An idler pulley needs a fixed axle; the pulley turns on it and the axle never does. All positions are from its middle.

Two ball bearings, 10 × 26 × 8, sit in the pulley with their inner rings from 6.5 to 14.5 on each side. They are already pressed into the pulley when the axle goes in, so it must slide through them by hand, and must then keep them from moving sideways.

The ends rest in two bracket cheeks, from 18 to 24 on each side. Each cheek has a slot open at the top, 8.15 wide, its bottom 5 below the axis. A 3.4 hole for an M3 screw meets each slot square to its wall, at 21 and level with the axis. The belt pulls toward that wall with up to 1,150 N. Dry indoor air. Build 600 a year.

Each bearing passes on 575 N, 10.5 inside the middle of its cheek. That makes 6 N m, or 62 MPa in a 10 mm bar, so C45 needs no hardening.

The bearings' outer rings turn and the inner ones stand still, so a sliding fit is right here. I grind the axle to 9.99 right through. A groove 9.6 in diameter and 1.1 wide starts at 14.5 on each side for a standard circlip, which locates the bearings. One clip goes on before the axle is pushed through and the other after.

The ends are milled to 8 across two flats, so they drop into the slots and cannot turn. An M3 thread runs through each end at 21; its screw draws the flat against the wall that the belt already loads.

It is 48 long, flush with the cheeks. It is turned from both ends, flatted and tapped, then ground and blackened.

The model, in build123d:

```python
"""Idler axle, along z with its middle at the origin. Its flats face along y, and x points up."""

from build123d import *

PITCH = {3: 0.5, 4: 0.7, 5: 0.8, 6: 1.0}
TAP_DRILL = {3: 2.5, 4: 3.3, 5: 4.2, 6: 5.0}
MOUTH = 0.4  # usual lead-in of a tapped hole; the axle's threads have none
EDGE = 0.5  # chamfer on machined edges
AXLE_D, AXLE_FLATS, AXLE_PLAY = 10, 8, 0.15
AXLE_GROUND_D = AXLE_D - 0.01  # g6: it slides through the inner rings, which stand still
IDLER_BEARING_W = 8
IDLER_BEARING_X = 6.5
AXLE_GROOVE_D = 9.6
AXLE_GROOVE_W = 1.1
AXLE_RING_X = IDLER_BEARING_X + IDLER_BEARING_W
FORK_IN_X = 18
FORK_X = 24
AXLE_SCREW_X = (FORK_IN_X + FORK_X) / 2
SIDES = (-1, 1)
DOWN = (Align.CENTER, Align.CENTER, Align.MAX)


def plain_hole(d, depth):
    Cylinder(d / 2, depth, align=DOWN, mode=Mode.SUBTRACT)


def lead_in(d, width=MOUTH):
    Cone(d / 2, d / 2 + width, width, align=DOWN, mode=Mode.SUBTRACT)


def tapped_hole(size, depth, blind=True, mouth=MOUTH):
    plain_hole(size, depth)
    if mouth:
        lead_in(size, mouth)
    if blind:
        plain_hole(TAP_DRILL[size], depth + 3 * PITCH[size])


def facing(y, way):
    """The plane square to the y axis at y that looks toward +y or -y, as way is 1 or -1, with its first axis along x."""
    return Plane((0, y, 0), x_dir=(-way, 0, 0), z_dir=(0, way, 0))


def turned(*profile):
    """The half section of a round piece, from its (diameter, z) corners."""
    with BuildSketch(Plane.XZ) as half:
        with BuildLine():
            Polyline(*[(d / 2, z) for d, z in profile], close=True)
        make_face()
    return half.sketch


groove = [(AXLE_GROUND_D, AXLE_RING_X), (AXLE_GROOVE_D, AXLE_RING_X), (AXLE_GROOVE_D, AXLE_RING_X + AXLE_GROOVE_W), (AXLE_GROUND_D, AXLE_RING_X + AXLE_GROOVE_W)]
half = groove + [(AXLE_GROUND_D, FORK_X - EDGE), (AXLE_D - 2 * EDGE, FORK_X), (0, FORK_X)]
with BuildPart() as axle:
    revolve(turned(*[(d, -z) for d, z in reversed(half)], *half), Axis.Z)
    with Locations(*[(0, side * (AXLE_FLATS + AXLE_D) / 2, end * (FORK_X - AXLE_PLAY)) for side in SIDES for end in SIDES]):
        Box(AXLE_D, AXLE_D, 2 * (FORK_X - FORK_IN_X), mode=Mode.SUBTRACT)
    with Locations(facing(AXLE_FLATS / 2, 1)):
        with Locations(*[(0, end * AXLE_SCREW_X) for end in SIDES]):
            tapped_hole(3, AXLE_FLATS, blind=False, mouth=0)

result = axle.part
```
